This is the chassis of a small six-legged walking robot. Datum: plate centre, x across, y aft.

- Six servos stand on top, axes vertical at x ±40, y 0 and ±110, long ends inboard. Each takes four M2 screws from below, 8 mm outboard and 28 mm inboard of its axis, 8 mm to each side (heads 4 mm), and a 6.9 mm bush with a 4.8 mm spigot on the axis. Screws and bush suit 1.2 mm of metal.
- A 21 mm wide fork round each servo swings 90° each way; at the plate's height its web stands 20.8 mm from the axis, and 1.2 mm thick lips along the web's two edges reach in to 17 mm.
- Battery below, 54 mm wide, y -82 to -14, held by two straps round the plate.
- Uprights: M3 screws at x ±4, y ±117.5.
- 22 mm grommet at y 82; a 3.6 mm cable tie round a 14.5 mm wide connector at y 56.5.
- Worst load: 10.6 N up at one middle foot, 5.3 N at the opposite front and rear feet, all 112 mm from the centre line. Free feet may drop 2 mm.
- Five a year.

Three alternate feet twist this plate, so stiffness sets its thickness. Each half of the spine carries 5.3 N × 112 mm = 594 N mm. In 2.28 mm sheet, 54 mm wide, that turns it 0.012 rad over 110 mm, or 1.3 mm at the foot. At 1.52 mm it would be 3.4 times as much, over the limit.

The screws and bushes want 1.2 mm under them, so spot faces 1.07 mm deep are milled from below: 4.4 mm across for the heads, 7.2 mm for the bushes.

The outline is laser-cut from 5052 and stays flat. Arms 104 mm across carry the servos. Between them the plate narrows to 54 mm, the battery's width, so the straps wrap both snugly. A fork turned 90° then passes the spine with 2.5 mm to spare. All outline corners have a 4 mm radius. Two 5 × 2.4 mm slots pass the connector's tie.

CAD program (CadQuery, mm):

```python
"""Base plate. Carries the six swing servos on its arms, the uprights on its ends and the battery under its spine; thick, as a tripod stance twists it."""

import cadquery as cq

THICK, PLATE, THIN = 2.28, 1.52, 1.21  # 5052 sheet thicknesses; this plate is THICK
M2_CLEAR = 2.4
M3_CLEAR = 3.4
CASE_SCREWS = [(x, y) for x in (-8, 28) for y in (-8, 8)]  # to be measured on the bought servo before the plates are cut
PIVOT_HOLE = 5
BACKS = (THIN, THIN, PLATE)  # the metal under the screws and bush of a swing, a lift and a knee servo
LIMB_W = 22
HIP_X = 40
HIP_PITCH = 110
BASE_W, BASE_END, BASE_R = 104, HIP_PITCH + 16, 4
SCREW_SEAT, BUSH_SEAT = 4.4, 7.2  # spot faces under the base plate
SPINE_W = 54  # waisted between the hips, so that the forks swing 90 degrees each way
GROMMET_Y = 82
GROMMET_HOLE = 22
UPRIGHT_HOLE_IN = 8.5
UPRIGHT_PAIR = 8
XT60_SOCKET_L = 21
XT60_WAIST = 14.5
INLET_Y = 46
TIE_SLOT = (5, 2.4)
TIE_Y = INLET_Y + XT60_SOCKET_L / 2
LEGS = {"right front": (1, -1, 1), "right middle": (1, 0, 1), "right rear": (1, 1, -1),
        "left front": (-1, -1, 1), "left middle": (-1, 0, 1), "left rear": (-1, 1, -1)}
UPRIGHT_HOLES = (-UPRIGHT_PAIR / 2, UPRIGHT_PAIR / 2)
UPRIGHT_SCREWS = [(x, end * (BASE_END - UPRIGHT_HOLE_IN)) for end in (-1, 1) for x in UPRIGHT_HOLES]
J1_SERVOS = [(side * HIP_X, row * HIP_PITCH) for side, row, _ in LEGS.values()]
J1_SCREWS = [(side * (HIP_X - x), row * HIP_PITCH + y) for side, row, _ in LEGS.values() for x, y in CASE_SCREWS]


def servo_seats(depth, pivot_d=PIVOT_HOLE, screw_d=M2_CLEAR):
    """The holes under the servos: four case screws each, and the pivot bush on the axis."""
    return (
        cq.Workplane("XY")
        .pushPoints(J1_SERVOS).circle(pivot_d / 2)
        .pushPoints(J1_SCREWS).circle(screw_d / 2)
        .extrude(depth)
    )


def base_plate():
    """The base plate as it is cut."""
    end_arm = BASE_END - HIP_PITCH + LIMB_W / 2
    return (
        cq.Workplane("XY")
        .rect(SPINE_W, 2 * BASE_END).extrude(THICK)
        .union(cq.Workplane("XY").rect(BASE_W, LIMB_W).extrude(THICK))
        .union(
            cq.Workplane("XY")
            .rarray(1, 2 * BASE_END - end_arm, 1, 2)
            .rect(BASE_W, end_arm)
            .extrude(THICK)
        )
        .edges("|Z").fillet(BASE_R)
        .cut(servo_seats(THICK))
        .faces(">Z").workplane(origin=(0, 0, THICK))
        .pushPoints(UPRIGHT_SCREWS).hole(M3_CLEAR)
        .pushPoints([(0, GROMMET_Y)]).hole(GROMMET_HOLE)
        .pushPoints([(side * (XT60_WAIST + TIE_SLOT[1]) / 2, TIE_Y) for side in (-1, 1)])
        .rect(TIE_SLOT[1], TIE_SLOT[0])
        .cutBlind(-THICK)
    )


plate = base_plate().cut(servo_seats(THICK - BACKS[0], BUSH_SEAT, SCREW_SEAT))

result = plate
```
